A robot's cable trunk, 20 mm thick, rises through its hollow waist joint inside a guide that turns with the upper body, up to 160° each way. Measured up from the guide's lower end, it runs inside a fixed sleeve of 56 mm bore from 4 to 224 mm and through a 40.2 mm bore in the turning body from 228 to 258 mm, where two M6 set screws at 250 mm, 90° apart, grip it; a cable clamp begins at 390 mm. The lower end carries a steel disc, 72 mm across and 5 mm thick, with a light cable drum of 60 mm radius, so the guide sees only their weight and the drag of greased cables. It works indoors, and 200 are needed a year.

The guide has to be round, smooth inside and stiff enough for two set screws, and nothing more. That is a piece of stock tube. I choose precision steel tube, 40 × 2 mm, sawn to length, deburred at both ends and chamfered at the upper one.

- **Outside, 40 mm:** slides into the 40.2 mm bore, and leaves 8 mm all round to the fixed sleeve, so the two never touch as the body turns.
- **Bore, 36 mm:** leaves 8 mm round a centred 20 mm trunk.
- **Wall, 2 mm:** backs the set screws' points and takes a 2 mm fillet weld to the disc. S235 welds without preheating.
- **Length, 389.5 mm:** stops 0.5 mm short of the clamp, so the tube guides the trunk right up to it without pushing on it.

Ends left as the saw leaves them are not good enough: a burr of over 0.1 mm outside would jam in the 40.2 mm bore, and one inside would cut the cables as they are drawn through. So both ends are deburred before the tube is welded, and the upper end, which goes into the bore first, has 0.5 mm chamfers inside and out. The lower end stays square, to sit flat on the disc.

The tube is blackened after welding, which is enough indoors.

CAD program (CadQuery, mm):

```python
"""Riser tube."""

import cadquery as cq

TRUNK_CLAMP_WIDTH = 30
RISER_D, RISER_WALL, RISER_Z = 40, 2, 130  # this tube turns with the robot's upper body, and carries the trunk untwisted through the waist joint; RISER_Z (its lower end) and TURRET_CLAMP_Z (the clamp's middle) are heights above the floor
TURRET_CLAMP_Z = 535
LEAD_IN = 0.5  # chamfers of the upper end, inside and out; both ends are deburred before welding

RISER_L = TURRET_CLAMP_Z - TRUNK_CLAMP_WIDTH / 2 - RISER_Z - 0.5

result = (
    cq.Workplane("XY")
    .circle(RISER_D / 2)
    .circle(RISER_D / 2 - RISER_WALL)
    .extrude(RISER_L)
    .faces(">Z")
    .edges()
    .chamfer(LEAD_IN)
)
```
